We need the large gear of a hypoid pair, ratio 29:6, for 80 N m at the output in both directions. It runs in oil; 3,000 a year.

The datum is the output axis, with x along it from the plane of the pinion's axis. Seen with x toward you and the pinion at the right, it passes 8 mm below that axis. It is a cylinder with six teeth, normal module 1.75, 20 degree pressure angle, 40 degree left-hand helix, shift 0.6 and tip diameter 18.2, and lies between 25.5 and 38.3 mm from the output axis. The gear sits on its negative x side. Play at the teeth is 0.1 mm.

The shaft has press seats of 33.03 mm up to x = -3.5 and 34.03 mm from there to a shoulder at 8.5, with an 8 x 7 x 20 key. It enters from the positive side, after the gear is in place. A spacer bears on the gear at -15.5. The chamber, with its draft, allows x = ±18.5 and a radius of 40.2 mm.

The pinion is a plain cylinder, so the gear's flanks have to be conjugate to it. I mill them, on a turned blank of 16MnCr5. After case-hardening the teeth are polished, the bore is ground and the gear phosphated to help it run in.

There are 29 teeth between diameters of 57 and 78 mm. At the mean radius of 33.75 mm, 80 N m makes 2.4 kN. The root has a 0.8 mm radius and 6 mm of steel behind it. Slight crowning, 0.012 mm at the tooth ends, keeps the load off the edges. A groove inside the teeth goes 0.6 mm below their root, so the cutter runs out freely.

The bore has two lands, 33 and 34 mm. The shaft slides in until both grip over the last 11 mm or so, and by then the key has already found its broached keyway. The 47 mm hub reaches the shoulder.

The part in CadQuery (millimetres):

```python
"""Ring gear. The brief's x runs along z here, from the same origin: stations x, and names that end in _X, lie on it. The pinion lies toward the program's +x, and below is -y."""

import math
import cadquery as cq

HYPOID_OFFSET = 8  # pinion shaft below the output axis
LEAD_IN = 0.5
PRESSURE_ANGLE = 20
HYPOID_MODULE, HYPOID_TEETH, RING_TEETH, HYPOID_HELIX, HYPOID_SHIFT, HYPOID_BACKLASH = 1.75, 6, 29, -40, 0.6, 0.1
HYPOID_TIP_D, HYPOID_Y, HOB_END_Y = 18.2, (25.5, 38.3), 39.7
RING_D, RING_INNER_D, RING_HUB_D, RING_CROWN, RING_ROOT_R = 78, 57, 47, 0.012, 0.8
RING_BORE, RING_BACK_BORE, RING_STEP_X = 34, 33, -4  # two lands, so that the key has entered before either grips
RING_BACK_X, RING_WEB_X, RING_ROOT_X, RING_FLANK_X, RING_TIP_X, RING_HUB_X = -15.5, -10.1, -9.5, -9, -6.5, 8.5
RING_KEY = (8, 7, 20, 4, 3.3)


def polar(radius, angle):
    return radius * math.cos(math.radians(angle)), radius * math.sin(math.radians(angle))


def contour(start, *steps):
    """Corners (radius, z) of a turned surface. A step is its diameter, its end, and the chamfers at its start and end (negative in a bore)."""
    points = []
    for d, end, first, last in steps:
        points += [(d / 2 - first, start), (d / 2, start + abs(first))] if first else [(d / 2, start)]
        points += [(d / 2, end - abs(last)), (d / 2 - last, end)] if last else [(d / 2, end)]
        start = end
    return list(dict.fromkeys((round(r, 9), round(z, 9)) for r, z in points))


def keyway(key, bore, z0, z1):
    """The broached keyway in a hub, on +x."""
    return cq.Workplane("XY", origin=(0, 0, z0)).box(bore / 2 + key[4], key[0], z1 - z0, centered=(False, True, False))


class Helical:
    """Involute teeth of a hobbed gear; a positive helix is right-handed."""

    def __init__(self, module, teeth, helix, shift, backlash):
        self.teeth, self.shift, self.backlash = teeth, shift, backlash
        self.pitch_r = module * teeth / 2 / math.cos(math.radians(helix))
        self.pressure = math.atan(math.tan(math.radians(PRESSURE_ANGLE)) / math.cos(math.radians(helix)))
        self.base_r = self.pitch_r * math.cos(self.pressure)
        self.twist = math.tan(math.radians(helix)) / self.pitch_r  # radians a millimetre

    def half_tooth(self, r):
        """Half the angle that a tooth fills at a radius, in radians."""
        roll = math.acos(min(self.base_r / r, 1))
        at_pitch = (math.pi / 2 + 2 * self.shift * math.tan(math.radians(PRESSURE_ANGLE))) / self.teeth - self.backlash / 2 / self.pitch_r
        return at_pitch + math.tan(self.pressure) - self.pressure - math.tan(roll) + roll


HYPOID_PINION = Helical(HYPOID_MODULE, HYPOID_TEETH, HYPOID_HELIX, HYPOID_SHIFT, 0)


def ring_flanks(r, x):
    """The two angles, in degrees, between which the hypoid pinion sweeps a gap at radius r and station x, with backlash and crowning."""
    gear, angles = HYPOID_PINION, []
    reach = math.sqrt((HYPOID_TIP_D / 2) ** 2 - x**2)
    for k in range(-100, 101):
        across = reach * k / 100
        along = math.sqrt(r**2 - (across - HYPOID_OFFSET) ** 2)
        turned = math.atan2(across, -x) - gear.twist * (along - (HYPOID_Y[0] + HOB_END_Y) / 2)
        for side in (-1, 1):
            angles.append(math.atan2(across - HYPOID_OFFSET, along) - (turned + side * gear.half_tooth(math.hypot(across, x))) * HYPOID_TEETH / RING_TEETH)
    off_middle = (4 * r - RING_D - RING_INNER_D) / (RING_D - RING_INNER_D)
    play = (HYPOID_BACKLASH / 2 + RING_CROWN * off_middle**2) / r
    return math.degrees(min(angles) - play), math.degrees(max(angles) + play)


def beside_flank(r, x, side, off):
    """The point that lies this far from a flank (side 0 or 1) into the gap, at station x."""
    (x0, y0), (x1, y1) = (polar(at, ring_flanks(at, x)[side]) for at in (r - 0.1, r + 0.1))
    push = off * (1 - 2 * side) / math.hypot(x1 - x0, y1 - y0)
    return (x0 + x1) / 2 - push * (y1 - y0), (y0 + y1) / 2 + push * (x1 - x0)


def ring_gap_section(x):
    """Under the flanks the gap closes in the root's two radii."""
    radii = [RING_INNER_D / 2 - 1 + (RING_D / 2 - RING_INNER_D / 2 + 2) * k / 6 for k in range(7)]
    above, here = (math.sqrt(RING_ROOT_R**2 - (RING_ROOT_X + RING_ROOT_R - at) ** 2) for at in (RING_FLANK_X, min(x, RING_FLANK_X)))
    left, right = ([beside_flank(r, max(x, RING_FLANK_X), side, above - here) for r in radii] for side in (0, 1))
    return (
        cq.Workplane("XY", origin=(0, 0, x))
        .spline(left)
        .lineTo(*right[-1])
        .spline(right[::-1])
        .close()
        .val()
    )


def ring_gap():
    top, floor = RING_TIP_X + 0.05, RING_ROOT_X + 0.01
    flanks = cq.Solid.makeLoft([ring_gap_section(RING_FLANK_X + (top - RING_FLANK_X) * share) for share in (0, 0.08, 0.22, 0.45, 0.72, 1)])
    root = cq.Solid.makeLoft([ring_gap_section(floor + (RING_FLANK_X - floor) * share) for share in (0, 0.2, 0.55, 1)])
    return cq.Workplane(obj=flanks).union(cq.Workplane(obj=root))


RING_OUTSIDE = contour(RING_BACK_X, (RING_D, RING_TIP_X, LEAD_IN, 0)) + [(RING_INNER_D / 2, RING_TIP_X), (RING_INNER_D / 2, RING_WEB_X)] + contour(RING_WEB_X, (RING_HUB_D, RING_HUB_X, 0, LEAD_IN))
RING_INSIDE = contour(RING_BACK_X, (RING_BACK_BORE, RING_STEP_X, -0.3, (RING_BACK_BORE - RING_BORE) / 2), (RING_BORE, RING_HUB_X, 0, -LEAD_IN))

gear = (
    cq.Workplane("XZ")
    .polyline(RING_OUTSIDE + RING_INSIDE[::-1])
    .close()
    .revolve(360, (0, 0, 0), (0, 1, 0))
    .cut(keyway(RING_KEY, RING_BORE, RING_BACK_X, RING_HUB_X))
)
gap = ring_gap().val()
gaps = [gap.moved(cq.Location(cq.Vector(0, 0, 0), cq.Vector(0, 0, 1), 360 * k / RING_TEETH)) for k in range(RING_TEETH)]

result = cq.Workplane(obj=gear.val().cut(*gaps)).clean()
```
